Oil has to drip into the top bearing of a mill's quill, but iron dust must stay out, and this ring covers the bearing to do both. Heights count from the bearing's upper face: the quill's bore is 61.98 mm and opens into an oil funnel 4 mm up, the bearing is 30 x 62 mm with its balls on a 46 mm circle, and its inner ring turns with the spindle, which is 30 mm thick to 2 mm above the face. The ring must also carry a felt strainer 2 mm thick, 55.5 mm across with a 32 mm hole, stay put while the quill moves up and down, and be made 2,500 times a year.

There are only 4 mm between the bearing and the funnel, so the ring is a thin web with a rim, turned from tube in free-cutting steel.

The rim is 62.06 mm across, 0.08 more than the bore, and is pressed in; no screw would find room. It rests on the bearing's outer ring. Underneath, a recess 56 mm wide and 0.6 mm deep keeps the web off the turning inner ring.

The web is 1.2 mm thick. Above it a second 56 mm recess, 2.2 mm deep, takes the felt below the level of the funnel, so the oil runs onto the felt and has to soak through. Four 3 mm holes under the felt lie on a 46 mm circle, and the filtered oil drips straight onto the balls.

The middle hole is 31 mm, which leaves 0.5 mm round the spindle: close enough to keep coarse dirt out, and without contact.

CAD program (OpenSCAD, mm):

```openscad
/* Dirt shield. Pressed into the quill's top over the top bearing; the oil from the funnel passes the felt in the upper recess. */

$fn = 180;
eps = 0.01;

BEARING_6206 = [30, 62, 16];  // bore, outside diameter, width
SNUG = 0.02;
PRESS = 0.04;
OIL_HOLE = 3;

TAIL_BORE = BEARING_6206[1] - SNUG;
SHIELD_WEB = [0.6, 1.8];      // bottom and top of the web
SHIELD_RECESS = 56;
SHIELD_HOLES = 46;            // pitch circle diameter
SHIELD_HEIGHT = 4;
SHIELD_BORE = 31;
EDGE = 0.3;

// The rim, chamfered at both ends, with the web inside it.
module shield() {
    r = TAIL_BORE / 2 + PRESS;
    rotate_extrude()
        polygon([
            [SHIELD_RECESS / 2, 0],
            [r - EDGE, 0],
            [r, EDGE],
            [r, SHIELD_HEIGHT - EDGE],
            [r - EDGE, SHIELD_HEIGHT],
            [SHIELD_RECESS / 2, SHIELD_HEIGHT],
            [SHIELD_RECESS / 2, SHIELD_WEB[1]],
            [SHIELD_BORE / 2, SHIELD_WEB[1]],
            [SHIELD_BORE / 2, SHIELD_WEB[0]],
            [SHIELD_RECESS / 2, SHIELD_WEB[0]]
        ]);
}

module oil_holes() {
    for (k = [0:3])
        rotate([0, 0, 45 + 90 * k])
            translate([SHIELD_HOLES / 2, 0, SHIELD_WEB[0] - eps])
                cylinder(d = OIL_HOLE, h = SHIELD_WEB[1] - SHIELD_WEB[0] + 2 * eps);
}

difference() {
    shield();
    oil_holes();
}
```
